- Braces a tall upright on a base plate, at the end of a drive box. One stands at each of two facing uprights; 80 a year.
- Datum: z up from the base; y along the upright's face from a shaft's axis; x away from that face.
- Load: 50 N along x on the upright, 387 mm up.
- Base: clearance holes for two M6 from below, at x 12, y 18 and 38.
- Upright: clearance holes for two M5 at z 70, y −12 and 12.
- An 8 mm shaft passes along x at y 0, z 57. Wires and a hose pass in 10 mm bushes at y 0, z 14 and 31.
- A sheet cover rests on top at z 79.1, with M4 screws at x 12, y −4 and 26. Its walls stand at y −27 and 50.
- Pulleys begin at x 29.

The push makes 50 × 387 = 19.4 N m. If the gusset takes all of it, its two M5 screws, 70 mm up, see 138 N each. Tipping over an edge 12 mm from the bolts, the foot loads each M6 with 0.8 kN, which is light work for the thread.

A solid block of 6061 does this, milled from bar: 24 mm thick, so that the bolts sit in the middle, and 66 mm long, inside the cover's walls. A welded or bent bracket would still need machined faces to set the upright square.

All holes for base and cover lie on the middle plane, and the M5 threads go right through. One part therefore serves both uprights. The shaft's hole is 12 mm, 2 mm clear all round. The M6 threads are 14 mm deep and the M4 threads 9 mm. The height of 79.1 mm lets the cover rest on the top face.

The part in OpenSCAD (millimetres):

```openscad
// Gusset. x starts on its middle plane, 12 mm from the upright's face; z starts on the base plate's top.
// DUCT_Z, HOSE_Z, SHAFT_Z and the heights in GUSSET_SCREWS count from the plate's underside, BASE_T lower.

$fn = 96;

SHEET = 0.91;
PITCH = [[2, 0.4], [2.5, 0.45], [3, 0.5], [4, 0.7], [5, 0.8], [6, 1]];
LINER_OUTSIDE = 10;
BASE_T = 16;
GUSSET_T = 24;
GUSSET_W = 66;
GUSSET_Y = 15;
GUSSET_BOLTS = [18, 38];
GUSSET_SCREWS = [[-12, 86], [12, 86]];
DUCT_Z = 30;  // lined ways for an upright's wires and its hose, under the shaft
HOSE_Z = 47;
BOX_H = 80;
BOX_SCREWS = [-4, 26];
SHAFT_D = 8;
SHAFT_Z = 73;
eps = 0.01;

tall = BOX_H - SHEET;

// A hole along x through the whole gusset.
module cross_hole(d, y, z) {
    translate([0, y, z])
        rotate([0, 90, 0])
            cylinder(d = d, h = GUSSET_T + 2 * eps, center = true);
}

// A blind thread down from the origin, with its core hole two pitches deeper.
module tapped(size, depth) {
    pitch = lookup(size, PITCH);
    translate([0, 0, -depth])
        cylinder(d = size, h = depth + eps);
    translate([0, 0, -depth - 2 * pitch])
        cylinder(d = size - pitch, h = depth + 2 * pitch + eps);
}

module gusset() {
    difference() {
        translate([-GUSSET_T / 2, GUSSET_Y - GUSSET_W / 2, 0])
            cube([GUSSET_T, GUSSET_W, tall]);

        cross_hole(SHAFT_D + 4, 0, SHAFT_Z - BASE_T);
        for (z = [DUCT_Z, HOSE_Z])
            cross_hole(LINER_OUTSIDE, 0, z - BASE_T);
        for (p = GUSSET_SCREWS)
            cross_hole(5, p[0], p[1] - BASE_T);  // M5 through, so that it serves either upright

        for (y = BOX_SCREWS)
            translate([0, y, tall])
                tapped(4, 9);
        for (y = GUSSET_BOLTS)
            translate([0, y, 0])
                rotate([180, 0, 0])
                    tapped(6, 14);
    }
}

gusset();
```
